Inside a robot joint, this part lies between the output flange and a thin-walled gear cup, and clamps a bearing ring. The datum is the bearing ring's face.

- Bearing inner ring: 70 mm bore, 84 mm outside.
- Flange end: 69 mm across its flat, nominally 0.2 mm below the ring's face. The step differs by a few hundredths from one bearing to the next and is measured.
- A 27.96 mm nose on the flange centres the parts.
- Gear cup: its boss, 54 mm across, starts 4 mm above the datum and must stay flat when tightened.
- Ten M6 screws on a 42 mm circle pass through boss and disc into the flange, 12 kN each.
- The room round it is 88 mm across; it turns with the joint.
- 600 a year.

Two faces at different heights have to be met by one part. If it bore only on the ring, the screws, which sit well inside, would dish it by the full 0.2 mm and bend the cup's boss with it. So a hub 69 mm across stands 0.13 mm proud. The screws draw the disc down by 0.07 mm, which clamps the ring, and then the hub seats on the flange.

The hub takes 120 kN on about 2,800 mm², or 43 N/mm². Steel C45 bears that easily, and at 4 mm thick its rim is about three times as stiff as aluminium would be.

The step varies, so hubs are turned in grades of 0.02 mm and picked to the measured value. The rim is 80 mm across: it covers 5 mm of the ring and clears the case by 4 mm. Bore 28 mm, holes 6.6 mm. It is turned and drilled, then tumbled and blackened.

The part in FreeCAD (millimetres):

```python
"""Bearing disc 32. Its rim clamps the bearing's inner ring and its hub seats on the flange, so that the flexspline's boss stays flat.
Hubs are turned in grades of 0.02, and the disc is picked for how far the ring stands over the flange."""

import math

import FreeCAD as App
import Part
from FreeCAD import Vector

LEAD_IN = 0.5
CLEARANCE = {3: 3.4, 4: 4.5, 5: 5.5, 6: 6.6, 8: 9}
NIP = 0.2  # a seat is so much shorter than its bearing, so that the screws clamp even the narrowest ring of a lot

roller_bore = 70  # crossed roller bearing
disc_d, disc_t = 80, 4  # diameter, thickness
disc_nip = 0.07  # how far the screws draw the disc down before its hub seats on the flange
nose = 28
boss_screws = (42, 10, 6)  # circle, count, thread


def half_section(*corners):
    """The face that is revolved about Z, from corners (diameter, z)."""
    points = [Vector(d / 2, 0, z) for d, z in corners]
    return Part.Face(Part.makePolygon(points + points[:1]))


def polar(radius, angle, z=0):
    return Vector(radius * math.cos(math.radians(angle)), radius * math.sin(math.radians(angle)), z)


def circle_of(diameter, count, z, first=0):
    return [polar(diameter / 2, first + 360 * k / count, z) for k in range(count)]


DOWN = Vector(0, 0, -1)

hub, proud = roller_bore - 2 * LEAD_IN, NIP - disc_nip
edge = 0.3  # chamfer
disc = half_section(
    (nose, edge - proud), (nose + 2 * edge, -proud),
    (hub, -proud), (roller_bore, 0),
    (disc_d - 2 * edge, 0), (disc_d, edge),
    (disc_d, disc_t - LEAD_IN), (disc_d - 2 * LEAD_IN, disc_t),
    (nose, disc_t),
).revolve(Vector(0, 0, 0), Vector(0, 0, 1), 360)

circle, count, thread = boss_screws
holes = [Part.makeCylinder(CLEARANCE[thread] / 2, disc_t + 0.8, p, DOWN) for p in circle_of(circle, count, disc_t)]
disc = disc.cut(holes)

result = disc
Part.show(result)
```
